One piece joins a ball nut and two guide blocks to the table of a wafer lift; x runs down the lift from the table's middle, y across and z outwards from the screw's axis, in mm. The nut (for a 10 mm screw, body 19 x 28, four M3 on a 26 circle, grease port at y 13) has its flange face at x 27; the guide blocks, 27 wide, seat at y -12, centred at x -38 and -2, with M3 holes on 15 x 20 and grease ports at x -24 and -16; their rail's top is at y -17; the table lies at z 26, with M4 screws at x ±15, y -39 and 34, and 3 mm dowels at x 0, y ±38. The piece runs in a channel (inside y ±23, outside ±30, floor z -15, wall tops z 12) under a 58 wide cover at z 23 to 25, travels 290 between buffers 376 apart at y ±6, z 17, takes 930 N thrust and 3.6 Nm overhang, and is greased yearly from outside; 60 a year.

The table lies outside the cover and the nut inside, so the shape is a core in the channel, a 7 mm saddle through the gap between channel and cover, and two wings that rise beside the cover with 0.5 mm to spare. I mill it from 6061: 60 a year pays for no casting tool, and the guide seat, cut first, is the datum for nut bore and wings.

The core is 76 mm long, which leaves 300 mm of travel. A shoulder at z 13.5 takes the guide blocks' reference edges. Their screws sit at the bottom of deep counterbores, with 2 mm of metal under each head. Some of these break into the nut's bore, so the blocks are screwed on before the nut goes in.

Drillings from an M4 nipple in each wing run across the saddle and down the core. One feeds the nut's port; the other feeds both blocks through a gallery between guide face and screw passage, with 1.6 mm of wall on either side, and 1.25 mm at its plug's thread.

The model, in CadQuery:

```python
"""Carriage. Joins the ball nut and both guide blocks to the table."""

import math
import cadquery as cq

PITCH = {2.5: 0.45, 3: 0.5, 4: 0.7, 5: 0.8, 6: 1.0}
CLEARANCE = {2.5: 2.9, 3: 3.4, 4: 4.5, 5: 5.5, 6: 6.6}
COUNTERBORE = {2.5: 5, 3: 6, 4: 8, 5: 9.5, 6: 11}
DOWEL_D, DOWEL_L, DOWEL_PRESS = 3, 8, 0.02  # ISO 2338, pressed into one piece and sliding in the other
LEAD_IN = 0.3
NIPPLE_THREAD = 4
NIPPLE_STEM = 4
DOWEL_DEPTH = DOWEL_L / 2 + 0.5
CUTTER_R = 6.5
SCREW_D = 10
NUT_D = 19
NUT_L = 28
NUT_PCD = 26
NUT_SCREWS = [(NUT_PCD / 2 * math.cos(math.radians(a)), NUT_PCD / 2 * math.sin(math.radians(a))) for a in (30, 150, 210, 330)]
RAIL_Y = -25
GUIDE_H = 13
GUIDE_W = 27
GUIDE_HOLES = [(x, z) for x in (-7.5, 7.5) for z in (-10, 10)]
GUIDE_FACE = RAIL_Y + GUIDE_H
GUIDE_PORT_X = 14
GUIDE_OUTLET_D = 2.4
TABLE_L = 54
TABLE_Z = 26
CORE_X, CORE_Y, CORE_Z = (-49, TABLE_L / 2), (-16, 18), (-14, 21)
GUIDES_X, GUIDE_GRIP, GUIDE_SEAT_END = (-38, -2), 2, 20
NUT_BORE_L, SCREW_PASSAGE_D = NUT_L + 1, SCREW_D + 1
NIPPLE_Z, GREASE_D, GREASE_PORT_D, GREASE_PAST = 17.5, 3, 2.8, 2
NUT_FEED, GUIDE_FEED = (-3, NUT_PCD / 2), (sum(GUIDES_X) / 2, (GUIDE_FACE - SCREW_PASSAGE_D / 2) / 2)
NUT_NIPPLE, GUIDE_NIPPLE = ([(x, NIPPLE_Z)] for x, _ in (NUT_FEED, GUIDE_FEED))
GREASE_SPOT, GUIDE_GALLERY = ([(y, 0)] for _, y in (NUT_FEED, GUIDE_FEED))
GUIDE_PORTS = [(GUIDES_X[0] + GUIDE_PORT_X, 0), (GUIDES_X[1] - GUIDE_PORT_X, 0)]
GUIDE_SCREWS = [(gx + x, z) for gx in GUIDES_X for x, z in GUIDE_HOLES]
SADDLE_Z, WING_Y = 14, (29.5, 43)
TABLE_SCREWS = [(x, y) for x in (-15, 15) for y in (-39, 34)]
TABLE_DOWELS = [(0, y) for y in (-38, 38)]
CENTRE = [(0, 0)]


def on_x(x, spots=CENTRE, way=1):
    """Places at (y, z) on a face square to x; their z points out of that face."""
    return [cq.Location(cq.Plane((x, y, z), (0, 1, 0), (way, 0, 0))) for y, z in spots]


def on_y(y, spots=CENTRE, way=1):
    return [cq.Location(cq.Plane((x, y, z), (1, 0, 0), (0, way, 0))) for x, z in spots]


def on_z(z, spots=CENTRE, way=1):
    return [cq.Location(cq.Plane((x, y, z), (1, 0, 0), (0, 0, way))) for x, y in spots]


def about(width):
    return -width / 2, width / 2


def block(xs, ys, zs):
    size = [abs(b - a) for a, b in (xs, ys, zs)]
    return cq.Workplane().box(*size).translate((sum(xs) / 2, sum(ys) / 2, sum(zs) / 2))


def bored(part, places, profile):
    """Cuts a round hole at each place; the profile is (radius, height) from the face to the bottom."""
    cutter = cq.Workplane("XZ").polyline([(0, 0), *profile]).close().revolve().val()
    return part.cut(cq.Workplane().newObject([cutter.moved(p) for p in places]))


def holes(part, places, d, depth):
    return bored(part, places, [(d / 2, 0), (d / 2, -depth), (0, -depth)])


def drilled(part, places, d, depth):
    """Blind holes that end in the point of a 118 degree drill."""
    tip = d / 2 / math.tan(math.radians(59))
    return bored(part, places, [(d / 2, 0), (d / 2, -depth), (0, -depth - tip)])


def tapped(part, places, m, depth):
    """Blind threads, drilled three pitches deeper."""
    part = drilled(part, places, m - PITCH[m], depth + 3 * PITCH[m])
    return holes(part, places, m, depth)


def seats(part, places, d, depth):
    """Fitted bores with a lead-in: H7 for the nut, a press fit for the dowels."""
    return bored(part, places, [(d / 2 + LEAD_IN, 0), (d / 2, -LEAD_IN), (d / 2, -depth), (0, -depth)])


def dowel_holes(part, places, press=0):
    """Blind reamed holes for half a dowel each."""
    part = drilled(part, places, DOWEL_D - 0.2, DOWEL_DEPTH + 1)
    return seats(part, places, DOWEL_D - press, DOWEL_DEPTH)


def counterbored(part, places, m, sink, depth):
    part = holes(part, places, CLEARANCE[m], depth)
    return holes(part, places, COUNTERBORE[m], sink)


NIPPLE_SEATS = on_y(WING_Y[1], NUT_NIPPLE) + on_y(-WING_Y[1], GUIDE_NIPPLE, -1)
GREASE_PLUGS = on_z(CORE_Z[0], [NUT_FEED, GUIDE_FEED], -1) + on_x(CORE_X[0], GUIDE_GALLERY, -1)

wide = CORE_Y[1] - GUIDE_FACE
# the saddle passes under the cover, and its wings rise beside it
part = (
    block(CORE_X, CORE_Y, CORE_Z)
    .union(block(about(TABLE_L), about(2 * WING_Y[1]), (SADDLE_Z, CORE_Z[1])))
    .edges("|Z")
    .edges(
        cq.selectors.BoxSelector(
            (-TABLE_L / 2 - 1, CORE_Y[0] - 1, SADDLE_Z),
            (-TABLE_L / 2 + 1, CORE_Y[1] + 1, CORE_Z[1]),
        )
    )
    .fillet(CUTTER_R)
)
for side in (1, -1):
    part = part.union(block(about(TABLE_L), [side * y for y in WING_Y], (CORE_Z[1], TABLE_Z)))
# the guide blocks' seat, with a shoulder for their reference edges
part = part.cut(
    block(
        (GUIDE_SEAT_END - 2 * TABLE_L, GUIDE_SEAT_END),
        (GUIDE_FACE - GUIDE_W, GUIDE_FACE),
        (CORE_Z[0], GUIDE_W / 2),
    )
    .edges("|Z")
    .fillet(CUTTER_R)
)
part = seats(part, on_x(CORE_X[1]), NUT_D, NUT_BORE_L)
part = holes(part, on_x(CORE_X[1]), SCREW_PASSAGE_D, CORE_X[1] - CORE_X[0])
part = tapped(part, on_x(CORE_X[1], NUT_SCREWS), 3, 6)
# one nipple feeds the port in the nut's flange, the other both guide blocks
core = NIPPLE_THREAD - PITCH[NIPPLE_THREAD]
part = tapped(part, NIPPLE_SEATS + GREASE_PLUGS, NIPPLE_THREAD, NIPPLE_STEM + 1.5)
for seat, (_, y) in zip(NIPPLE_SEATS, (NUT_FEED, GUIDE_FEED)):
    part = drilled(part, [seat], core, WING_Y[1] - abs(y) + GREASE_PAST)
part = holes(part, GREASE_PLUGS[:2], GREASE_D, NIPPLE_Z - CORE_Z[0])
part = holes(part, on_x(CORE_X[1], GREASE_SPOT), GREASE_PORT_D, CORE_X[1] - NUT_FEED[0])
part = drilled(part, GREASE_PLUGS[2:], core, GUIDE_PORTS[1][0] - CORE_X[0] + GREASE_PAST)
part = holes(part, on_y(GUIDE_FACE, GUIDE_PORTS, -1), GUIDE_OUTLET_D, GUIDE_FEED[1] - GUIDE_FACE)
part = counterbored(part, on_y(CORE_Y[1], GUIDE_SCREWS), 3, wide - GUIDE_GRIP, wide)
part = holes(part, on_z(TABLE_Z, TABLE_SCREWS), 4, TABLE_Z - SADDLE_Z)
part = dowel_holes(part, on_z(TABLE_Z, TABLE_DOWELS), DOWEL_PRESS)

result = part
```
